Design the hub wheel that drives a 200 g toy across the floor. It carries a rubber tyre.

Positions are along the axle from the steering axis, mm.

- Axle end: steel, ø1.5, knurled, ending at 12.5. The wheel is pressed on from outside and must stop at the right depth by itself.
- Frame beside it: acetal, outer face at 8.9. The wheel's hub runs close to it and limits the axle's end float. The drive gear pushes the axle outward, which takes the hub off this face.
- Tyre: ø16, 2.8 wide, centred at 11. Bore 11.7, with six grooves 1.4 wide and 0.75 deep, and a ø13.4 recess 0.9 wide at the outer end. It is stretched on from the inner side.
- The assembly swings inside a ø32 well.
- 28 mN m at stall, 590 rpm running.
- 100,000 a year.

Stalled, the wheel passes 28 mN m from a thin shaft to a soft tyre, so both joints need more than friction on smooth faces.

At the axle, a 1.42 mm bore grips the knurl over almost 3 mm. The bore is blind: its floor meets the axle's end and sets the wheel's place, and a 0.9 mm cap covers the steel. The hub starts at 9.1, 0.2 mm from the frame. Acetal gives a tough press fit. On the acetal frame it is a poor rubbing pair, apt to squeak and wear, but the gear pushes the hub off that face, so the two touch only when a side load pushes the axle in.

At the tyre, the 12 mm rim stretches the bore by 0.3 mm. Six ribs fill the grooves, so the tyre can't creep round. A flange 13.4 mm across at the outer end stops it from working off outward.

Web and rim are both 1.2 mm thick, with the wheel dished on its inner side, so it cools evenly and stays round. The cap ends 13.4 mm out. The tyre's outer edge swings wider, at up to √(12.4² + 8²) = 14.8 mm, still inside the well's 16 mm radius.

The part in FreeCAD (millimetres):

```python
"""Drive wheel, along z with its outer face up. z = 0 is the tyre's middle, 11 mm from the steering axis."""

import FreeCAD as App
import Part
from FreeCAD import Vector

LEAD = 0.3  # lead-in chamfer of bores and pegs
SHAFT_END_D = 1.5
KNURL_GRIP = 0.08
PRESSED_END_D = SHAFT_END_D - KNURL_GRIP
TYRE_W, TYRE_BORE, FRONT_WHEEL_X = 2.8, 12, 11
TYRE_KEYS, TYRE_KEY_W = 6, 1.4  # ribs on the rim, in grooves of the tyre
AXLE_HALF, HUB_CAP = 12.5, 0.9  # the drive wheel's blind bore stops on the axle's end
HUB_GAP = 0.3  # from TURRET_HALF, the frame's half width at its narrow top, to the hub; the frame slopes out to 8.9 at the axle, which leaves 0.2
TURRET_HALF = 8.8


def pin(x, y, low, high, d):
    return Part.makeCylinder(d / 2, high - low, Vector(x, y, low))


def lead_in(x, y, mouth, floor, d):
    """The chamfer at a hole's mouth."""
    return Part.makeCone(d / 2 + LEAD, d / 2 - LEAD, 2 * LEAD, Vector(x, y, mouth), Vector(0, 0, floor - mouth))


def bore(x, y, mouth, floor, d):
    """A straight hole with a lead-in."""
    return pin(x, y, min(mouth, floor), max(mouth, floor), d).fuse(lead_in(x, y, mouth, floor, d))


def pointed(upright, tip):
    """A pin or boss, chamfered at its tip."""
    return upright.makeChamfer(LEAD, [edge for edge in upright.Edges if isinstance(edge.Curve, Part.Circle) and abs(edge.Curve.Center.z - tip) < 0.01])


def peg(x, y, root, tip, d):
    return pointed(pin(x, y, min(root, tip), max(root, tip), d), tip)


hole = PRESSED_END_D

r, half, hub, axle_end = TYRE_BORE / 2, TYRE_W / 2, TURRET_HALF + HUB_GAP - FRONT_WHEEL_X, AXLE_HALF - FRONT_WHEEL_X
points = [(0, hub), (2.3, hub), (2.3, 0.2), (r - 1.2, 0.2), (r - 1.2, -half), (r, -half), (r, half - 0.9), (r + 0.7, half - 0.9), (r + 0.7, half), (0, half)]
profile = Part.Face(Part.makePolygon([Vector(x, 0, z) for x, z in points + points[:1]]))
wheel = profile.revolve(Vector(0, 0, 0), Vector(0, 0, 1), 360)

key = Part.makeBox(1.2, TYRE_KEY_W, TYRE_W, Vector(r - 0.6, -TYRE_KEY_W / 2, -half))
keys = [key.rotated(Vector(0, 0, 0), Vector(0, 0, 1), i * 360 / TYRE_KEYS) for i in range(TYRE_KEYS)]
wheel = wheel.multiFuse(keys + [peg(0, 0, half, axle_end + HUB_CAP, 3.8)]).removeSplitter()
wheel = wheel.cut(bore(0, 0, hub, axle_end, hole)).removeSplitter()

result = wheel
Part.show(result)
```
